One rigid leg of a walking toy tyrannosaur, with the hip centre as datum and the sole level, 75 mm below. A 21 mm disc turns in the hip, between stops 3 mm apart. A fixed shoulder pin, 10.5 mm over its corners, guides the leg along a line rising forward at 42.5 degrees; it travels from 60.5 to 69.5 mm from the hip. A screw with a 2.3 mm thread, for the arm, sits 66.5 mm along that line and 17 mm above it. The wood round this screw passes under a cell holder, whose underside is 21.9 mm above the pin's centre, measured square to that line. Two foot bars 2.5 mm thick cross the sole 11 mm behind and 42 mm ahead of the hip; each has a 5 mm high toe at the sole and a 5 mm high tab centred 13.5 mm above it. If a child holds the foot, the pin pushes with about 9 N. Pupils assemble it without glue; 40,000 a year, with no money for tooling.

Between stops 3 mm apart, 2.5 mm plywood leaves 0.5 mm of play. A laser cuts hip, guide and foot in one go, so their positions hold without assembly.

The hip hole is 21.5 mm, with about 4 mm of wood round its thinnest side. The guide is an open fork. Its slot is 10.8 mm wide and starts 51.5 mm from the hip, well short of the pin's nearest place. The prongs are 3.9 mm deep. The neck of the lower one is the weak spot: 9 N at 20 mm on a depth of 4 mm gives 9 × 20 / (2.5 × 4²/6), or 27 MPa, which I want tested.

A lug carries a 1.8 mm pilot hole for the screw. Each bar gets a notch of 2.4 by 4.9 mm and a hole 4.8 mm high, all slightly tight. The sole arches between the bars, and heel and claw curve up, so the foot lands on a bar.

CAD program (CadQuery, mm):

```python
"""Leg."""

import math

import cadquery as cq

T = 2.5  # basswood plywood; the slots follow it, so it is set to each batch's measured thickness
GRIP = 0.2  # every slot is this much shorter than its tab: twice the laser's scatter
PINCH = 0.1  # a slot whose tab is rocked in use is this much narrower than the sheet, too
PLAY = 0.5  # running fit, wood on wood
DISC_D = 21
JOURNAL_W = 10.2
SOLE = -75
FORK_ANGLE, FORK_L, FORK_HALF, FORK_SLOT = 42.5, 83.5, 9.3, JOURNAL_W + 0.6
FORK_ROOT = 51.5
BEAM_REAR, BEAM_CROTCH, BEAM_FRONT, PRONG_REAR = 15, 21.5, 47, 50
FORK_BLEND_R, LUG_BLEND_R, PRONG_TIP_R = 4, 1.5, 1.8
LUG_S, LUG_N = 66.5, 17  # the screw, along the fork and above it
LUG_W = 9  # passes under the cell holder
HEEL_X, TOE_X = -11, 42
POST_W, POST_H, POST_R = 9, 20, 4
HEEL_R = 3  # heel and claw curve up from the bars, so that a foot lands on a bar's whole length
FOOT_NOTCH_H, FOOT_HOLE_Z, FOOT_HOLE_H = 5, 13.5, 5
PILOT_D = 1.8

HALF_T = T / 2  # the leg is built as its upper half, then mirrored


def corners_at(body, *points):
    """The upright edges of the half-thickness body at the given points."""
    return body.newObject([body.edges(cq.selectors.NearestToPointSelector((x, y, HALF_T / 2))).val() for x, y in points])


def fork():
    """The beam, the two prongs and the screw's lug; x runs from the hip through the shoulder pin."""
    lug_rear, lug_front = LUG_S - LUG_W / 2, LUG_S + LUG_W / 2
    lug = cq.Workplane("XY").center(LUG_S, LUG_N / 2).slot2D(LUG_N + LUG_W, LUG_W, 90).extrude(HALF_T)
    gap = cq.Workplane("XY").center(FORK_L, 0).slot2D(2 * (FORK_L - FORK_ROOT), FORK_SLOT).extrude(HALF_T)
    pilot = cq.Workplane("XY").center(LUG_S, LUG_N).circle(PILOT_D / 2).extrude(HALF_T)
    body = (
        cq.Workplane("XY")
        .polyline([(BEAM_REAR, 0), (BEAM_FRONT, 0), (PRONG_REAR, -FORK_HALF), (FORK_L, -FORK_HALF), (FORK_L, FORK_HALF), (BEAM_REAR, FORK_HALF)])
        .close()
        .extrude(HALF_T)
        .union(lug)
        .cut(gap)
    )
    body = corners_at(body, (BEAM_FRONT, 0), (PRONG_REAR, -FORK_HALF), (lug_rear, FORK_HALF)).fillet(FORK_BLEND_R)
    body = corners_at(body, (lug_front, FORK_HALF)).fillet(LUG_BLEND_R)
    return body.edges("|Z and >X").fillet(PRONG_TIP_R).cut(pilot)


heel, post = HEEL_X - POST_W / 2, HEEL_X + POST_W / 2
cos, sin = math.cos(math.radians(FORK_ANGLE)), math.sin(math.radians(FORK_ANGLE))
beam_top, beam_bottom, beam_inner = (
    (s * cos - n * sin, s * sin + n * cos)
    for s, n in ((BEAM_REAR, FORK_HALF), (BEAM_CROTCH, 0), (BEAM_CROTCH, FORK_HALF))
)

leg = (
    cq.Workplane("XY")
    .moveTo(*beam_top)
    # haunch
    .spline([(-3, 15.2), (-9.5, 11.5), (-15, 5.5), (-18, -0.5), (-18.5, -6), (-17, -11), (-13, -13.8), (-5, -15.8), (5, -17.8), (14, -18.7), (21.5, -18.5)], includeCurrent=True)
    # calf
    .spline([(18.5, -21.5), (17, -27), (16.8, -34), (15.5, -40), (12, -44.5)], includeCurrent=True)
    # hock
    .spline([(12, -49), (14.5, -54), (18.5, -57), (20, -59.5), (19, -62.3)], includeCurrent=True)
    # heel post
    .threePointArc((6, -63), (post, -65.3))
    .lineTo(post, SOLE + POST_H)
    .lineTo(heel, SOLE + POST_H)
    .lineTo(heel, SOLE)
    .lineTo(HEEL_X + T, SOLE)
    # arch
    .threePointArc((15, -70.5), (TOE_X - T, SOLE))
    .lineTo(TOE_X, SOLE)
    # lower claw
    .threePointArc((48, -73.8), (52.5, -71.5))
    .lineTo(54.5, -72)
    .threePointArc((53.5, -67.8), (48, -65.3))
    .lineTo(49, -63.3)
    .lineTo(48, -62)
    .spline([(48.3, -59), (49.7, -57.2), (52, -55.8)], includeCurrent=True)
    .lineTo(52.5, -54.8)
    # upper claw and instep
    .spline([(50.5, -53.2), (47.5, -52.7), (44, -54.5), (41, -56.6), (37.5, -55.8), (34, -54), (30, -53), (27.7, -51), (27, -46.5), (28.7, -41.5)], includeCurrent=True)
    # shin and knee
    .lineTo(43, -21)
    .spline([(46.5, -17.6), (48, -15.7), (48.9, -13.7)], includeCurrent=True)
    .threePointArc((47.8, -9.5), (45, -5.8))
    # thigh
    .spline([(41.5, -5.3), (38, -2.7), (30, 3.7), (23, 8.8), (17.7, 11.3), (15.8, 13), beam_bottom], includeCurrent=True)
    .lineTo(*beam_inner)
    .close()
    .extrude(HALF_T)
)
leg = corners_at(leg, (heel, SOLE + POST_H), (post, SOLE + POST_H)).fillet(POST_R)
leg = corners_at(leg, (heel, SOLE)).fillet(HEEL_R)

disc_hole = cq.Workplane("XY").circle((DISC_D + PLAY) / 2).extrude(HALF_T)
notch_h = FOOT_NOTCH_H - PINCH
foot_notches = (
    cq.Workplane("XY")
    .pushPoints([(x, SOLE + notch_h / 2) for x in (HEEL_X, TOE_X)])
    .rect(T - PINCH, notch_h)  # the bar's tapered toe wedges in it
    .extrude(HALF_T)
)
foot_holes = (
    cq.Workplane("XY")
    .pushPoints([(x, SOLE + FOOT_HOLE_Z) for x in (HEEL_X, TOE_X)])
    .rect(T, FOOT_HOLE_H - GRIP)
    .extrude(HALF_T)
)

leg = (
    leg.union(fork().rotate((0, 0, 0), (0, 0, 1), FORK_ANGLE))
    .cut(disc_hole)
    .cut(foot_notches)
    .cut(foot_holes)
)

result = leg.mirror("XY", union=True)
```
